The rubber in a clamp-on tyre valve connector has two jobs: to grip the valve and to seal it. One in each pump, 200,000 a year.

It sits in a metal bore, 12.2 mm wide and opening slightly away from the mouth. Taking the mouth's lip as datum, it has 5.6 mm of length when released; a lever then pushes an insert in and leaves 4.8 mm. The insert's face has a recess 7 mm wide, from which a peg, up to 2.6 mm thick, reaches through the seal into the valve. Air flows round the peg.

The valve has an 8V1 thread, 7.7 mm, 32 threads an inch. It comes in through the lip and must slip in by hand when released. Clamped, it is pushed out with about 33 N at 7 bar, which acts over the thread's full 7.7 mm. Note that air escapes along a thread's helix, however hard it is gripped.

Nitrile rubber of 70 Shore A, compression moulded, is soft enough to follow the thread and firm enough to hold it.

The sleeve is 5.6 mm long, so it just fills the released length, and the lever squeezes it by 0.8 mm. Rubber keeps its volume, so it must swell. The outside tapers from 12.4 mm at the mouth to 11.4 mm, and once that little room is filled, the rest presses inward on the valve. The bore of 7.4 mm is only 0.3 mm under the thread, so the valve still goes in by hand. Grip and hand force are to be tested.

The thread isn't trusted to seal. At the insert's end a lip, 1.2 mm thick, narrows the bore to 5 mm and covers the valve's end face. Over the insert's recess the air presses it on, so it seals harder as pressure rises. The peg passes with 1.2 mm to spare all round.

The model, in CadQuery:

```python
"""Chuck seal. Squeezed by the insert, it fills the metal bore and grips the valve's thread; its lip seals on the valve's end face, and the air presses it on."""

import cadquery as cq

SEAL_D, SEAL_TOP, SEAL_BORE, SEAL_L, SEAL_EDGE = 12.4, 11.4, 7.4, 5.6, 0.5  # 70 Shore A
SEAL_LIP, SEAL_LIP_BORE = 1.2, 5  # covers the end face of the 8V1 valve

seal = (
    cq.Workplane("XZ")
    .polyline([(0, 0), (SEAL_D / 2, 0), (SEAL_TOP / 2, SEAL_L), (0, SEAL_L)])
    .close()
    .revolve(360, (0, 0), (0, 1))
    .cut(cq.Workplane("XY").circle(SEAL_BORE / 2).extrude(SEAL_L - SEAL_LIP))
)
seal = seal.faces(">Z[-2]").edges().fillet(SEAL_EDGE)
seal = seal.faces(">Z").workplane(origin=(0, 0, 0)).hole(SEAL_LIP_BORE)
seal = seal.faces("<Z").edges().chamfer(SEAL_EDGE)

result = seal
```
